We need a support that holds the core of a 7.3 kg reactor on a cabinet plate. Two of them, one on each side of the core's centreline, make up the base: 20,000 a year.

Measure from the plate and from that centreline. The core is a welded stack of steel sheets, 31.5 mm wide and 150 mm long, and its flat underside sits 6.5 mm above the plate. Each support carries half the width and is joined to the core for good, with a sound earth path. M6 screws go into the plate 35 mm from the centreline at 100.5 mm either side of mid-length, or 28 mm from it at 68 mm either side. Both patterns must be available.

A 200 N knock at the top of the core can lift one support's joint with 1.2 kN. Stay within 55 mm of the centreline and 240 mm of length. The cabinet is dry, with air up to 40 °C.

The support has to rise from the plate to a shelf 6.5 mm up, so I bend a Z from 2 mm galvanised DX51D strip. A progressive die pierces, blanks and forms it.

The wall slopes at 60° and the bends have a 1.6 mm inside radius. The flat of the shelf ends about 13 mm from the centreline, while the core reaches 15.75 mm. The rounded shoulder therefore falls away under the stack and leaves a groove for a weld seam along the core. The zinc is ground off there first. Over 150 mm, the 1.2 kN lift is 8 N per millimetre of seam.

Four slots, 7 x 13 mm, serve both screw patterns and give 6 mm of adjustment across the core. A length of 219 mm leaves 5.5 mm of metal beyond the outer slots. The slots are symmetrical about mid-length, so the same piece turned round serves the other side. The two shelves meet with a 0.5 mm seam.

The model, in CadQuery:

```python
"""Foot."""

from math import radians, tan
import cadquery as cq

FOOT_L, BASE_W, FOOT_T, FOOT_R = 219, 99, 2, 1.6
FOOT_RISE, FOOT_SLOPE, SHELF_W, SEAM = 4.5, 60, 14.5, 0.5
SLOT_L, SLOT_W = 13, 7  # for M6 screws
SLOTS = [(x / 2, side * y / 2) for x, y in ((70, 201), (56, 136)) for side in (-1, 1)]
CORE_Z = FOOT_T + FOOT_RISE
SLOPE_X = SHELF_W + FOOT_RISE / tan(radians(FOOT_SLOPE))
MITRE = FOOT_T / 2 * tan(radians(FOOT_SLOPE / 2))

# sharp corners of the bent sheet, as (x, z)
UNDERSIDE = [(SLOPE_X - MITRE, 0), (SHELF_W - MITRE, FOOT_RISE)]
TOPSIDE = [(SHELF_W + MITRE, CORE_Z), (SLOPE_X + MITRE, FOOT_T)]

foot = (
    cq.Workplane("XZ")
    .polyline([
        (BASE_W / 2, 0), *UNDERSIDE, (SEAM / 2, FOOT_RISE),
        (SEAM / 2, CORE_Z), *TOPSIDE, (BASE_W / 2, FOOT_T),
    ])
    .close()
    .extrude(FOOT_L / 2, both=True)
)

# inside and outside radii of the two bends
for (x, z), radius in (
    (UNDERSIDE[0], FOOT_R + FOOT_T),
    (UNDERSIDE[1], FOOT_R),
    (TOPSIDE[0], FOOT_R + FOOT_T),
    (TOPSIDE[1], FOOT_R),
):
    foot = foot.edges(cq.selectors.NearestToPointSelector((x, 0, z))).fillet(radius)

slots = cq.Workplane("XY").pushPoints(SLOTS).slot2D(SLOT_L, SLOT_W).extrude(FOOT_T)

result = foot.cut(slots)
```
